The drawn front cover of an outdoor inverter, of 1.5 mm 5052 aluminium, has a straight skirt 522 × 467 mm inside, with corner arcs of 228.5, 60.5 and 228.5 mm radius, and needs an inward edge to be screwed down by; 100,000 a year. From the cover's middle, eight closed M4 nuts sit at x = ±199.5 and 0, 219.5 mm up, at x = ±199.5 and 15, 219.5 mm down, and at x = ±248.5 level with it; their heads are 9.5 mm across and their shanks 7 mm across and 4 mm long. The nuts pull this edge toward the tub's flange and squeeze a foam seal from 3 to 2 mm, with ears 15 mm wide round the nuts, and an opening of at least 420 × 380 mm must stay free for the parts behind.

The cover can't be drawn with an inward edge, because the punch would be trapped behind it. So the edge is a separate flat ring, cut in one stroke and welded into the skirt. It is 5052-H32 like the cover, so the two weld well and take the same powder coat.

The sheet is 2 mm thick. A nut's 4 mm shank passes through it and stands 2 mm out, where it meets the flange and stops the foam at the right squeeze. The holes are 6.9 mm, 0.1 mm under the shank, so that the nuts clinch tight. The screws pull the nuts' heads against the ring, not out of it.

The opening is 480 × 416 mm with 56 mm corners. At the sides the foam's ears end 241 mm from the middle and the ring's edge lies at 240, so the foam is backed all over. The ring is 21 mm wide there and 25.5 mm at top and bottom.

The model, in OpenSCAD:

```openscad
// Cover frame.

$fn = 360;

CLINCH = 0.1;
CASE_W = 525;
CASE_H = 470;
// each corner is three arcs
CORNER_R = 62;
BLEND_R = 230;
BLEND_ANGLE = 12;
COVER_SCREWS = concat(
    [for (row = [[15, -219.5], [0, 219.5]], x = [-199.5, row[0], 199.5]) [x, row[1]]],
    [[-248.5, 0], [248.5, 0]]
);
COVER_T = 1.5;
FRAME_T = 2;
FRAME_OPENING = [480, 416];
FRAME_OPENING_R = 56;
COVER_NUT_SHANK = 7;

function arc(centre, r, from, to) =
    [for (a = [from : 360 / $fn : to]) centre + r * [cos(a), sin(a)]];

module case_outline(inset) {
    run = BLEND_R - (BLEND_R - CORNER_R) * (cos(BLEND_ANGLE) - sin(BLEND_ANGLE));
    side_centre = [CASE_W / 2 - BLEND_R, CASE_H / 2 - run];
    corner_centre = side_centre + (BLEND_R - CORNER_R) * [cos(BLEND_ANGLE), sin(BLEND_ANGLE)];
    top_centre = [CASE_W / 2 - run, CASE_H / 2 - BLEND_R];
    corner = concat(
        [[0, 0]],
        arc(side_centre, BLEND_R - inset, 0, BLEND_ANGLE),
        arc(corner_centre, CORNER_R - inset, BLEND_ANGLE, 90 - BLEND_ANGLE),
        arc(top_centre, BLEND_R - inset, 90 - BLEND_ANGLE, 90)
    );
    hull()
        for (sx = [-1, 1], sy = [-1, 1])
            polygon([for (p = corner) [sx * p[0], sy * p[1]]]);
}

module rounded_rectangle(size, r) {
    offset(r = r)
        square([size[0] - 2 * r, size[1] - 2 * r], center = true);
}

// The cover's turned-in edge is a welded ring
module frame() {
    linear_extrude(height = FRAME_T)
        difference() {
            case_outline(COVER_T);
            rounded_rectangle(FRAME_OPENING, FRAME_OPENING_R);
            for (p = COVER_SCREWS)
                translate(p)
                    circle(r = (COVER_NUT_SHANK - CLINCH) / 2);
        }
}

frame();
```
